Please design the piece that ends the robot's waist travel. It hangs under a turning gear and runs into one of two fixed dampers.

Datum: waist axis and the gear's underside, x outward through the piece.

- Gear: outside radius 183, reaching 30 up from the datum. It offers two M8 threads at (162, ±13) and two Ø10 pins at (161, ±32).
- Bearing ring: radius 147.5, reaching 13 below the datum.
- Fixed deck: 18 below the datum.
- Dampers: Ø43, centred at radius 220 and 10 above the datum. They meet faces 25 either side of x.

A stop at full speed brings 100 J over 18 mm. Take twice the mean force, 11 kN, from either side. We build 60 a year.

The dampers sit beside the gear but the fixings are under it, so the piece is a flat foot with a tall lug at its outer end. I mill it from one block of S235; a welded lug would put its seam where the knock bends it.

The foot is 14 thick, which leaves 4 above the deck, and starts 2 clear of the bearing ring. The lug begins at radius 190, 7 outside the teeth. It is 56 long, 50 wide and 50 high, so it covers the whole damper.

The pins take the blow. At a 59 lever each sees 5.5 kN directly and 11 × 59 / 64 = 10.1 kN from the moment, together 11.5 kN, or 147 MPa in shear. They must be hardened. The neck bends at about 57 MPa and twists at about 70 MPa; 12 mm radii ease it. Two countersunk M8 hold the foot up against that twist.

The part in CadQuery (millimetres):

```python
"""Striker, drawn upside down: z = 0 is the gear's underside, and z points toward the deck."""

import cadquery as cq

CLEAR = {3: 3.4, 4: 4.5, 5: 5.5, 6: 6.6, 8: 9, 10: 11}
LEAD = 0.5  # lead-in chamfer
SLEW_OD = 295
STRIKER_T, STRIKER_W, STRIKER_H, STRIKER_FOOT, STRIKER_LUG = 14, 50, 50, 88, (190, 246)
STRIKER_SCREWS, STRIKER_DOWELS = [(162, -13), (162, 13)], [(161, -32), (161, 32)]


def striker_blank():
    heel, (root, tip) = SLEW_OD / 2 + 2, STRIKER_LUG
    side = [(heel, STRIKER_FOOT / 2), (root - 16, STRIKER_FOOT / 2), (root - 3, STRIKER_W / 2), (tip, STRIKER_W / 2)]
    return (
        cq.Workplane("XY", origin=(0, 0, STRIKER_T))
        .polyline([(x, -y) for x, y in side] + side[::-1])
        .close()
        .extrude(-STRIKER_H)
        .edges("|Z")
        .filter(lambda e: abs(e.Center().x - (root - 3)) < 0.1)
        .fillet(12)
        .edges("|Z")
        .filter(lambda e: e.Center().x < root - 15 or e.Center().x > tip - 1)
        .fillet(3)
    )


def make_striker():  # its foot is dowelled under the wheel, and its lug meets the waist dampers
    under_foot = cq.Workplane("XY").box(
        2 * STRIKER_LUG[0], 2 * STRIKER_FOOT, STRIKER_H, centered=(True, True, False)
    ).translate((0, 0, -STRIKER_H))
    return (
        striker_blank()
        .cut(under_foot)
        # Clearance holes countersunk for ISO 10642.
        .copyWorkplane(cq.Workplane("XY", origin=(0, 0, STRIKER_T)))
        .pushPoints(STRIKER_SCREWS)
        .cskHole(CLEAR[8], 2 * 1.12 * 8, 90)
        # Plain holes, with a lead-in where something is fitted.
        .copyWorkplane(cq.Workplane("XY").workplane(invert=True))
        .pushPoints(STRIKER_DOWELS)
        .cskHole(10, 10 + 2 * LEAD, 90)
    )


result = make_striker()
```
